The big shell of a prosthetic socket is 2.5 mm PA6 and open along one side, where a lace pulls it shut. One of its free edges needs stiffening and a way for the lace. Heights count from the socket's base: the edge runs up from level 39, on a cone whose outer radius is 60 mm at level 42 and widens by 6.6°. From about level 250 the shell bends outward to its brim. The lace is 0.9 mm thick, tightened by hand at a dial with 0.5 Nm. It must be able to enter and leave at level 192 and, so that fitters can re-route it, every 20 mm from 51.5 to 151.5. Between those points it should lie out of reach of trousers. Sweat gets everywhere. We'd order 1,500 yearly.

A strip on the outside of the shell can do both jobs. In PA6 it is the same plastic as the shell, so the two can be welded by ultrasound, with no screws against the thigh. PA6 doesn't weld reliably on a smooth face, though, so a pointed ridge, 0.5 mm high and 1 mm wide, runs up the strip's inner face on each side of the channel, for the ultrasound to melt. Only the notches interrupt the one by the free edge.

It is 25 mm wide, 3.5 mm thick and 204 mm long, and curved to the cone so that it lies flat on the shell. The added thickness about doubles the wall at the free edge. Above level 176 it widens to 36 mm.

Seven notches, 8.5 mm deep, take the lace in from the edge. They open into a channel 1.7 mm deep in the strip's inner face, so the lace runs between strip and shell with room to slide. Pulled tight, it turns about 90° round the corners where notches and channel meet. Sharp corners would fray it, so all that it can turn round have a radius of 2 mm. Its outer wall keeps 1.8 mm. Seven of its nine windows, each 9 × 2.2 mm, open the channel to the outside; the top two lie above it. The free edge is bevelled down to 2.4 mm. Everything is formed in the mould.

The model, in CadQuery:

```python
"""Rear strip. Stiffens a shell edge and guides the lace: in at a notch, along the channel under the windows, out at another notch."""

import math
import cadquery as cq


def sin(degrees):
    return math.sin(math.radians(degrees))


def cos(degrees):
    return math.cos(math.radians(degrees))


def tan(degrees):
    return math.tan(math.radians(degrees))


SHELL_R = 60
SHELL_LEVEL = 42
SHELL_TAPER = 6.6
SHELL_UNDER = 39
STRIP_WIDTH, STRIP_THICK, STRIP_TOP, CHANNEL_DEPTH = 25, 3.5, 243, 1.7
STRIP_FLARE, STRIP_FLARE_LEVELS, STRIP_BEVEL = 11, (176, 206), (6, 1.1)
NOTCH_LEVELS, NOTCH_DEPTH = [51.5 + 20 * k for k in range(6)] + [192], 8.5
WINDOW_LEVELS, WINDOW_X = [62 + 20 * k for k in range(9)], 15.5
RIDGE_WIDTH, RIDGE_HEIGHT, RIDGE_TURNS = 1, 0.5, (2.5, 18)  # one on each side of the channel
LACE_CORNER_R = 2

face = cq.Plane.named("XZ", origin=(0, -45, 0))
flared, (bevel, drop) = STRIP_WIDTH + STRIP_FLARE, STRIP_BEVEL


def shell_r(z, out=0):
    """The radius of the shells' cone at a height, out from their outer face."""
    return SHELL_R + out + (z - SHELL_LEVEL) * tan(SHELL_TAPER)


def cone_wall(inner, outer, low, high):
    """A conical wall, all the way round."""
    return (
        cq.Workplane("XZ")
        .polyline([(shell_r(low, inner), low), (shell_r(low, outer), low), (shell_r(high, outer), high), (shell_r(high, inner), high)])
        .close()
        .revolve(360, (0, 0, 0), (0, 1, 0))
    )


def along_cone(points, turn=0):
    """A bar along the cone, turned from the -y side toward +x, its section given as (across, out)."""
    plane = cq.Plane((0, -shell_r(SHELL_LEVEL), SHELL_LEVEL), (1, 0, 0), (0, sin(SHELL_TAPER), -cos(SHELL_TAPER)))
    return cq.Workplane(plane).polyline(points).close().extrude(STRIP_TOP, both=True).rotate((0, 0, 0), (0, 0, 1), turn)


def notch(z):
    """The lace's way in from the edge."""
    return (
        cq.Workplane(face)
        .moveTo(-1, z - 2.2)
        .lineTo(NOTCH_DEPTH - 1.2, z - 1.2)
        .threePointArc((NOTCH_DEPTH, z), (NOTCH_DEPTH - 1.2, z + 1.2))
        .radiusArc((-1, z + 4.5), 16)
        .close()
        .extrude(50)
    )


strip = cone_wall(0, STRIP_THICK, SHELL_UNDER - 1, STRIP_TOP + 1)
for turn in RIDGE_TURNS:  # the ultrasound melts these ridges into the shell
    strip = strip.union(along_cone([(0, -RIDGE_HEIGHT), (RIDGE_WIDTH, RIDGE_HEIGHT), (-RIDGE_WIDTH, RIDGE_HEIGHT)], turn))

plan = (
    cq.Workplane(face)
    .moveTo(0, SHELL_UNDER)
    .lineTo(STRIP_WIDTH, SHELL_UNDER)
    .lineTo(STRIP_WIDTH, STRIP_FLARE_LEVELS[0])
    .radiusArc((flared, STRIP_FLARE_LEVELS[1]), 46)
    .lineTo(flared, STRIP_TOP)
    .lineTo(0, STRIP_TOP)
    .close()
    .extrude(50)
)
plan = plan.edges("|Y").edges(">X").edges("<Z").fillet(15)
plan = plan.edges("|Y").edges(">X").edges(">Z").fillet(4)
plan = plan.edges("|Y").edges("<X").fillet(7)
for z in NOTCH_LEVELS:
    plan = plan.cut(notch(z))
plan = plan.cut(cq.Workplane(face).pushPoints([(WINDOW_X, z) for z in WINDOW_LEVELS]).slot2D(9, 2.2, 90).extrude(50))
plan = plan.cut(cq.Workplane(face).pushPoints([(WINDOW_X, SHELL_UNDER + 2)]).slot2D(11, 2.2, 90).extrude(50))
strip = strip.intersect(plan)

channel = (
    cq.Workplane(face)
    .moveTo(5, NOTCH_LEVELS[0] - 3)
    .lineTo(WINDOW_X + 2, NOTCH_LEVELS[0] - 3)
    .lineTo(WINDOW_X + 2, NOTCH_LEVELS[-1] + 4)
    .lineTo(5, NOTCH_LEVELS[-1] + 4)
    .close()
    .extrude(50)
)
for z in NOTCH_LEVELS:
    channel = channel.union(notch(z))
# the taut lace turns round these corners, but never round the lowest and the highest
channel = channel.edges(cq.selectors.BoxSelector((4.99, -80, NOTCH_LEVELS[0]), (5.01, -60, NOTCH_LEVELS[-1]))).fillet(LACE_CORNER_R)
channel = cone_wall(-1, CHANNEL_DEPTH, SHELL_UNDER, STRIP_TOP).intersect(channel)
strip = strip.cut(channel)

edge = along_cone([(-bevel, STRIP_THICK - 2 * drop), (bevel, STRIP_THICK), (-bevel, STRIP_THICK + drop)])
result = strip.cut(edge)
```
